- Holds the lock of a boat seat's slide shut. Positions are from the axis of the lock's 6 mm rod.
- A lock bar is fixed to the rod, its underside 5.5 mm below the axis. Its gap for the spring is 16.5 mm long and ends under the plate, 14.3 mm out from the axis. The bar must be pushed upward.
- The slide plate's coated, upright wall is 7.5 mm away, starts a few millimetres above the axis and takes the reaction. It mustn't be scratched.
- The user turns rod and bar 18 degrees against the spring, with a handle that is gripped 95 mm out.
- Torque: at least 0.5 N·m with the lock shut, and less than 2 N·m when open.
- Salt spray, and many thousands of strokes.

Wound round the rod, the spring needs no mounting of its own. The gap allows 16.5 mm, and just under five turns of 2.5 mm wire take 15.0 mm.

The coil's mean diameter is 10 mm as wound, so its bore is 7.5 mm. It closes by about 0.1 mm when it is fitted and as much again as the handle is lifted, so it doesn't grip the rod. The forces on the legs do press the coil sideways against the rod. That takes up 0.7 mm of play at each leg, which costs about 6 degrees of turn in all.

These sizes give about 39 N·mm per degree. Fitted with 17 degrees of preload, the spring holds the bar with 0.66 N·m. At full lift it reaches 35 x 39 = 1,365 N·mm, or 14 N at the hand. Straight wire would then bend at 32 x 1,365 / (π x 2.5³) = 890 MPa. In a coil only four wires in mean diameter, the inside of the bend sees 1.23 times as much, 1,090 MPa. That calls for hard-drawn stainless spring steel, 301, which has a strength of some 1,600 MPa in this size.

The program draws the spring's free shape. One wound to the shape that it has when fitted would have no preload and wouldn't hold the lock shut. So the leg under the bar stands 17 + 6 = 23 degrees further up than when fitted, and the legs are 107 degrees apart, seen along the rod, and not 130.

One leg, 19 mm long, lies under the bar. The other is 12 mm long and ends in a curled eye, so that a round bend and no cut end rests on the plate's wall.

The part in FreeCAD (millimetres):

```python
"""Torsion spring, drawn as wound, not as fitted.

Z runs along the rod's axis, X points to the plate's wall and Y points up.
"""

from math import asin, cos, degrees, radians, sin
import FreeCAD as App
import Part
from FreeCAD import Vector

ROD_OUT = 7.5
SPRING_R = 5
SPRING_WIRE = 2.5
SPRING_PITCH = 2.6
LEG_LENGTHS = (12, 19)
EYE_R = 3
EYE_ANGLE = 190
EYE_TAIL = 3.5
PRELOAD = 17
PLAY = 6  # the turn that is lost as the coil settles against the rod
# With the lock shut, the second leg is pressed down to 45 degrees
LEG_ANGLES = -degrees(asin((ROD_OUT - SPRING_R - SPRING_WIRE / 2) / (LEG_LENGTHS[0] + EYE_R))), 45 + PRELOAD + PLAY
SPRING_SWEEP = 5 * 360 + LEG_ANGLES[0] - LEG_ANGLES[1]
SPRING_L = SPRING_PITCH * SPRING_SWEEP / 360


def eye_point(angle):
    """A point of the eye, by its angle from the end of the leg."""
    a = radians(angle)
    return Vector(SPRING_R, LEG_LENGTHS[0] + EYE_R * sin(a), EYE_R * (cos(a) - 1))


def wire_section(z):
    """The wire's round section where a leg meets the coil."""
    return Part.Wire(Part.Circle(Vector(SPRING_R, 0, z), Vector(0, -1, 0), SPRING_WIRE / 2).toShape())


# The upper leg, the eye that rests on the plate's wall, and the tail, which stays off it
eye_start = eye_point(0)
eye_end = eye_point(EYE_ANGLE)
tail = Vector(0, EYE_TAIL * cos(radians(EYE_ANGLE)), -EYE_TAIL * sin(radians(EYE_ANGLE)))
eye_path = Part.Wire([
    Part.LineSegment(Vector(SPRING_R, 0, 0), eye_start).toShape(),
    Part.Arc(eye_start, eye_point(EYE_ANGLE / 2), eye_end).toShape(),
    Part.LineSegment(eye_end, eye_end + tail).toShape(),
])
leg = eye_path.makePipeShell([wire_section(0)], True, False)
leg.rotate(Vector(0, 0, 0), Vector(0, 0, 1), LEG_ANGLES[0])

# The coil
helix = Part.Wire(Part.makeHelix(SPRING_PITCH, SPRING_L, SPRING_R, 0, True).Edges)
coil = helix.makePipeShell([wire_section(0)], True, True)
coil.rotate(Vector(0, 0, 0), Vector(0, 0, 1), LEG_ANGLES[0])

# The leg under the lock bar
last = Part.Face(wire_section(SPRING_L)).extrude(Vector(0, -LEG_LENGTHS[1], 0))
last.rotate(Vector(0, 0, 0), Vector(0, 0, 1), LEG_ANGLES[1])

result = leg.fuse(coil).fuse(last).removeSplitter()
Part.show(result)
```
